A loose piece on a caliper's adjusting screw, between a swivel post and a split nut. It passes the nut's thrust to the post and keeps the nut shut.

- Screw: M4, 4.0 mm over the thread; the collar slides and turns on it.
- Post side: a 7 mm round post with a 4.4 mm cross hole, countersunk at 90° to 5.6 mm.
- Nut side: two halves with a common nose, 4.6 mm at its end, widening at 45° included angle to a 6 mm body. The thrust must press the halves onto the thread.
- When the user opens the nut, each half of the nose moves out about 1.1 mm. This must push the collar away, without catching.
- The face of a leg lies 4 mm from the screw's axis, beneath the collar.
- Thrust: up to 480 N. Quantity: 2,000 a year.

The thrust has to close the nut, so the nut side is a socket with the nose's own 45° cone. It presses the halves inward with 1/tan 22.5° = 2.4 times the thrust, while the thread flanks push them out with only 0.58 times.

The cone runs unbroken to a 7 mm mouth. The opened nose reaches 2.3 + 1.1 = 3.4 mm from the axis, so it stays on the cone and slides the collar back instead of meeting a step. The wall at the mouth is only 0.25 mm, but the loaded part of the cone ends at 6 mm, where the wall is 0.75 mm.

The other end has a 4.6 mm face and a 45° edge that centres in the post's countersink. The outside is 7.5 mm, which clears the leg by 0.25 mm, and the length is 8 mm. The bore is 4.2 mm for free sliding.

It is turned and bored from C45, then hardened, because both cones rub.

The model, in OpenSCAD:

```openscad
// Cone collar.

$fn = 96;

clear_d = 4.2;
chamfer = 0.3;
collar_d = 7.5;
collar_l = 8;
collar_nose_d = 5.2;
collar_cone_l = 5;
socket_d = 7;
cone_angle = 22.5;  // one cone out to the mouth: the opening nut pushes the collar off
socket_l = (socket_d - clear_d) / 2 / tan(cone_angle);
collar_face_d = collar_nose_d - 2 * chamfer;

module collar() {
    rotate_extrude()
        polygon([
            [clear_d / 2, 0],
            [collar_face_d / 2, 0],
            [collar_nose_d / 2, chamfer],
            [collar_d / 2, collar_cone_l],
            [collar_d / 2, collar_l],
            [socket_d / 2, collar_l],
            [clear_d / 2, collar_l - socket_l],
        ]);
}

collar();
```
